A cable manager section hangs on a cabinet rail by eight identical studs, dropped into keyholes. Design the stud. Distances are from the steel face on which it stands.

- The rail's front lies at 7.5 mm and its back at 9.5 mm.
- The keyhole's slot takes a 6 mm shank; its entry passes an 11 mm head.
- Stud, rail and section each carry a paint film of about 0.08 mm a face.
- The section must drop on and lift off by hand, even when the installer cannot see the slots, and must not rattle much.
- Section and cables weigh 115 N. Assume that one stud may carry it all.
- 160,000 a year, used indoors.

With the whole 115 N on one stud, 8.5 mm out, the 6 mm shank bends at 980 / 21.2 = 46 MPa. Plain cold-heading steel, C10C, is ample, and it welds readily to the plate by its flat end.

Once welded, the shank is 10.2 mm long up to the head: 7.5 mm to the rail, 2 mm of rail and 0.7 mm of play. Four paint films take 0.32 mm of that, which leaves about 0.4 mm. Less could bind on a thick coat, and more would let the section rock.

Arc welding melts off about 0.5 mm of the stud, more than the 0.4 mm of play, so a stud headed with a 10.2 mm shank would bind on the rail. The shank of the blank is therefore 10.7 mm long. The model shows the blank, with the extra 0.5 mm below the steel face at z = 0; trial welds on the 1.5 mm plate set the exact length.

The underside of the head is a cone, 0.8 mm high, that draws the stud in behind the slot's edges when it enters slightly shallow. A 1.5 mm rim with 0.4 mm corners finishes the head. At 160,000 a year the stud is headed from 6 mm wire. The head takes about 7 mm of wire, or 1.1 diameters, which one blow can upset.

The model, in CadQuery:

```python
"""Mounting stud. Stands on its welded end."""

import cadquery as cq

SHEET = 1.5
FLANGE = 9
RAIL_T = 2
RAIL_PLAY = 0.7  # between the bare rail and the cone; the coats take 0.32 of it
STUD_D, STUD_HEAD_D, STUD_CONE, STUD_RIM, STUD_R = 6, 11, 0.8, 1.5, 0.4
STUD_L = FLANGE + RAIL_T + RAIL_PLAY - SHEET  # to the cone, once welded
WELD_LOSS = 0.5  # melted off by the weld; drawn below the steel face, z = 0

shank, head, top = STUD_D / 2, STUD_HEAD_D / 2, STUD_L + STUD_CONE + STUD_RIM
profile = (
    cq.Sketch()
    .polygon([(0, -WELD_LOSS), (shank, -WELD_LOSS), (shank, STUD_L), (head, STUD_L + STUD_CONE), (head, top), (0, top), (0, -WELD_LOSS)])
    .vertices(">X")
    .fillet(STUD_R)
    .reset()
)
stud = cq.Workplane("XZ").placeSketch(profile).revolve(360, (0, 0, 0), (0, 1, 0))

result = stud
```
